Thirty times a year we need the swivelling root of a prosthetic thumb, turned by hand through 90 degrees. The origin lies on the swivel axis, with z up. The palm's ledge is at z = 22, and its lower boss at -18.3. A hollow 4 mm pin reaches 4.5 mm down from the ledge, and a 3 mm pin up to z = -10.5. A 16 mm detent plate, 0.8 mm thick, turns with the part at its foot. A palm block outside 6.3 mm radius, from z = -4.7 to 10.8, has two faces at right angles, each 3 mm past the axis, to end the swing. The thumb's 11.6 mm wide root bends on a 3 mm pin in flanged 6 mm bushes, 18 mm out and 7.3 mm up, and slopes 23 degrees down when open. A 2 mm link pin sits 5.6 mm from that pivot, 3 mm farther out and 4.7 mm lower. Two springs round the pivot, 8.8 mm across, each rest a leg on the part and open the thumb until its root lands on the part. A 0.8 mm rope in a 2 mm sheath comes down the axis, and pulls at 6 mm radius with up to 84 N. The thumb puts up to 0.42 N m on the part. Expect sweat and grit.

The rope decides the inside: it must come down the swivel axis and turn toward the thumb without a kink. A 2.5 mm channel takes its sheath round a 7 mm radius through 110 degrees. No drill can follow that bend, so the part is sintered PA12.

The body is a 16 mm barrel with a fork growing from its side. The fork's cheeks stand 12 mm apart and are 2 mm thick, with reamed seats for the bushes. Between them a lug holds the link's pin, and a hollow clears the rope's drum.

The swivel bores have 0.14 mm of play. The lower one is 15 mm deep, so that its pin can be driven right in to take the thumb off.

Behind the axis the barrel is cut back to a core of 6 mm radius. The flat faces this leaves, 3 mm ahead of the axis, meet the palm's block at both ends of the swing. A 7 mm neck with a flat at the foot keys the detent plate.

The part in build123d (millimetres):

```python
"""Thumb base."""

import functools
import math
from build123d import *

X, Y, Z = Vector(1, 0, 0), Vector(0, 1, 0), Vector(0, 0, 1)
ADD, CUT, KEEP = Mode.ADD, Mode.SUBTRACT, Mode.INTERSECT
ON = (Align.CENTER, Align.CENTER, Align.MIN)
FAR = 200  # past every piece
FINGERS = {
    "little": (136, 28, 21), "ring": (139.5, 32, 24), "middle": (144, 32, 26), "index": (142, 30, 24.5)}
THUMB_OPEN = -23
KNUCKLE_GAP = 12
KNUCKLE_CORE = 6.2
FLOOR = 6
LIPS = (6, 8.6)
WALL_TOP = 3
PIN_D = 3
PRESS = 0.04
BUSH_D = 6
BUSH_W = 2
FLANGE_D = 7.2
FLANGE_W = 0.6
FLANGE_ROOM = 0.4
LEAD_IN, FIT = 0.3, 0.3  # FIT: the room between a printed face and its neighbour
TENDON_HOLE = 1.3
DRUM_R = 6.7
CRANK = 5.6
FORK_CRANK = 55
LINK_EYE = 3.8
LINK_PIN = (2, 5)
LINK_SLOT = 1.7
LINK_SEAT = LINK_PIN[0] - PRESS
LUG_R = 2.4
ACCESS_D = 2.2
ACCESS_RIM = 0.9
WIRE = 0.4
COIL_R = 4.2
LEG_BACK = COIL_R + WIRE / 2
LINER_WAY = 2.5
LINER_SHORT = 6.5
NOTCH_W = (-20.5, 22)
LEDGE = 4
PINHOLE_D = 1.5
BARREL_D, BARREL_W, DOME_H, BARREL_STEP = 16, (-17, 14), 6.5, -10.5
THUMB_PIVOT, CHEEK_R, CHEEK_EDGE = (18, 7.3), 6.7, 1
THUMB_SHELF, THUMB_SEAM, THUMB_PINHOLE = (16, -7.5), -5, -3
NECK_D, NECK_FLAT, END_PLAY = 7, 3, 0.5  # the detent's spring holds the thumb up against the ledge
STOP_PAST, STOP_R, STOP_W = 3, 6.3, (-4.7, 10.8)  # a block in the notch's corner lies in the barrel's recess, and ends the swivel both ways
SLEEVE_D = 4
SLEEVE_L = 8.5
SWIVEL_PIN_L = 14
NYLON_PLAY = 0.14
THUMB_LINER_R, THUMB_LINER_TURN = 7, 110
DETENT_T = 0.8


def slab(x, y, z, mode=ADD):
    """A box between two x, two y and two z."""
    with Locations((min(x), min(y), min(z))):
        return Box(max(x) - min(x), max(y) - min(y), max(z) - min(z), align=(Align.MIN,) * 3, mode=mode)


def rod(d, at, way, length, mode=ADD):
    """A cylinder that starts at a point."""
    with Locations(facing(at, way)):
        return Cylinder(d / 2, length, align=ON, mode=mode)


def mouth(d, at, way, size=LEAD_IN, mode=CUT):
    """The lead-in of a hole that starts at a point."""
    with Locations(facing(Vector(at) - Vector(way) * 0.1, way)):
        return Cone(d / 2 + size + 0.1, d / 2 - 0.1, size + 0.2, align=ON, mode=mode)


def seat(d, at, way, depth, mode=CUT):
    """A hole with its lead-in, for a pin or an insert."""
    with BuildPart(mode=Mode.PRIVATE) as tool:
        with BuildSketch(Plane.XZ):
            Polygon((0, 0), (d / 2 + LEAD_IN, 0), (d / 2, LEAD_IN), (d / 2, depth), (0, depth), align=None)
        revolve(axis=Axis.Z)
    return add(tool.part.moved(facing(at, way)), mode=mode)


def facing(at, way):
    """A place whose z points that way."""
    return Location(Plane(Vector(at), z_dir=Vector(way)))


def both(size):
    return -size / 2, size / 2


def polar(r, angle):
    """A point of a segment's side view, so many degrees from its back toward its tip."""
    return Vector(r, 0).rotate(Axis.Z, angle)


def tube(path, outside, inside=0):
    with BuildPart() as solid:
        with BuildSketch(Plane(path @ 0, z_dir=path % 0)):
            Circle(outside / 2)
            if inside:
                Circle(inside / 2, mode=CUT)
        sweep(path=path, is_frenet=True)
    return solid.part


FORK_PIN = polar(CRANK, FORK_CRANK)
DIGITS = [*FINGERS, "thumb"]
THUMB_FORK = Pos(0, *THUMB_PIVOT) * Rot(THUMB_OPEN - 90, 0, 0)
FLANK = {d: -1 if d == "thumb" else 1 for d in DIGITS}  # the side of the link pin's way in


def cross_seat(d, at, width, stock):
    """A pressed pin's seat across a segment, with a lead-in at both ends."""
    rod(d - stock, (-width / 2, at.X, at.Y), X, width, CUT)
    for side in (-1, 1):
        mouth(d - stock, (side * width / 2, at.X, at.Y), X * -side)


def bush_seats(gap, stock):
    """A flanged bush's seat in each cheek."""
    rod(BUSH_D - PRESS - stock, (-gap, 0, 0), X, 2 * gap, CUT)
    for side in (-1, 1):
        shoulder = X * side * (gap / 2 + BUSH_W - FLANGE_W)
        rod(FLANGE_D + FLANGE_ROOM, shoulder, X * side, BUSH_W, CUT)
        mouth(BUSH_D - PRESS - stock, shoulder, X * -side)


def knuckle_seat(side, cheeks, stock):
    """Between a fork's cheeks: the back wall, the lug for the link, the drum's hollow and the seats."""
    with BuildPart() as inside:
        slab(both(KNUCKLE_GAP), (LEG_BACK, LIPS[1]), (-FLOOR, WALL_TOP))
        with BuildSketch(Plane.YZ):
            with Locations(FORK_PIN):
                Circle(LUG_R)
            Polygon((LEG_BACK, 0), (CRANK + LUG_R - 0.6, 0), (CRANK + LUG_R - 0.6, WALL_TOP), FORK_PIN + polar(LUG_R, 45), polar(CRANK - LUG_R, FORK_CRANK), align=None)
        extrude(amount=KNUCKLE_CORE / 2 - FIT, both=True)
        slab(both(LINK_SLOT), (0, FORK_PIN.X + LINK_EYE / 2 + FIT), (FORK_PIN.Y - LINK_EYE / 2 - FIT, FAR), CUT)
        cross_seat(LINK_SEAT, FORK_PIN, KNUCKLE_CORE - 2 * FIT, stock)
        rod(ACCESS_D + 2 * ACCESS_RIM, (side * KNUCKLE_GAP / 2, FORK_PIN.X, FORK_PIN.Y), X * side, (cheeks - KNUCKLE_GAP) / 2 - 0.4)
    with BuildPart() as hollow:
        rod(2 * (DRUM_R + FIT), (-KNUCKLE_CORE / 2 - FIT, 0, 0), X, KNUCKLE_CORE + 2 * FIT)
        slab(both(FAR), both(FAR), (-FAR, -WALL_TOP), KEEP)
        rod(ACCESS_D, (side * KNUCKLE_CORE / 2, FORK_PIN.X, FORK_PIN.Y), X * side, FLOOR)
    return inside.part, hollow.part


@functools.cache
def thumb_liner_path():
    """From under the sleeve, down the swivel's axis and round toward the thumb's drum."""
    top = NOTCH_W[1] + LEDGE - SLEEVE_L - FIT
    at = lambda a: (0, THUMB_LINER_R * (1 - math.cos(math.radians(a))), top - THUMB_LINER_R * math.sin(math.radians(a)))
    return Wire([Edge.make_three_point_arc(at(0), at(THUMB_LINER_TURN / 2), at(THUMB_LINER_TURN))])


stock = 0

r, (low, high) = BARREL_D / 2, BARREL_W
inside, hollow = knuckle_seat(FLANK["thumb"], BARREL_D, stock)
with BuildPart() as base:
    with BuildSketch(Plane.XZ):
        with BuildLine():
            foot, top = low - DETENT_T, NOTCH_W[1]
            Polyline((0, top), (0, foot), (NECK_D / 2, foot), (NECK_D / 2, low), (r - 0.5, low), (r - 0.5, BARREL_STEP - 0.5), (r, BARREL_STEP), (r, high))
            Spline((r, high), (NECK_D / 2, high + DOME_H), tangents=[(0, 1), (-1, 0.15)])
            Polyline((NECK_D / 2, high + DOME_H), (NECK_D / 2, top), (0, top))
        make_face()
    revolve(axis=Axis.Z)
    with BuildSketch(Plane.YZ) as side_view:
        with BuildLine():
            under = THUMB_PIVOT[1] - CHEEK_R
            Polyline((THUMB_PIVOT[0], under), (THUMB_SHELF[0], under), THUMB_SHELF, (0, BARREL_STEP), (0, high), (THUMB_PIVOT[0], high))
            ThreePointArc((THUMB_PIVOT[0], high), (THUMB_PIVOT[0] + CHEEK_R, THUMB_PIVOT[1]), (THUMB_PIVOT[0], under))
        make_face()
        fillet(side_view.vertices().filter_by_position(Axis.X, THUMB_SHELF[0], THUMB_SHELF[0]).sort_by(Axis.Y)[0], 3)
    cheeks = extrude(amount=r, both=True, mode=Mode.PRIVATE)
    rims = [e for e in cheeks.edges() if abs(e.center().X) > r - 0.1 and e.center().Y > 0.1]
    add(cheeks.solid().fillet(CHEEK_EDGE, rims))
    for side in (-1, 1):
        slab((side * (r - 0.3), side * FAR), (STOP_PAST, FAR), [THUMB_SEAM + v for v in both(0.5)], CUT)
    with Locations(THUMB_FORK):
        slab(both(KNUCKLE_GAP), (-FAR, LIPS[1]), (-FLOOR, FAR), CUT)
        add(inside)
        add(hollow, mode=CUT)
        bush_seats(KNUCKLE_GAP, stock)
    rod(PINHOLE_D, (0, THUMB_SHELF[0], THUMB_PINHOLE), -Y, PINHOLE_D, CUT)
    with BuildSketch(Plane.XY.offset(STOP_W[0] - FIT)):
        with Locations((0, STOP_PAST - BARREL_D)):
            Rectangle(2 * BARREL_D, 2 * BARREL_D)
        Circle(STOP_R - FIT, mode=CUT)
    extrude(amount=STOP_W[1] - STOP_W[0] + 2 * FIT + END_PLAY, mode=CUT)
    path = thumb_liner_path()
    add(tube(path, LINER_WAY), mode=CUT)
    rod(TENDON_HOLE, path @ 1, path % 1, LINER_SHORT, CUT)
    seat(SLEEVE_D + NYLON_PLAY - stock, (0, 0, top), -Z, SLEEVE_L - LEDGE + FIT)
    seat(PIN_D + NYLON_PLAY - stock, (0, 0, foot), Z, SWIVEL_PIN_L + 1)  # deep enough to drive the pin in, when the thumb is to come off
    slab(both(FAR), (NECK_FLAT, FAR), (foot - 1, low), CUT)

result = base.part
```
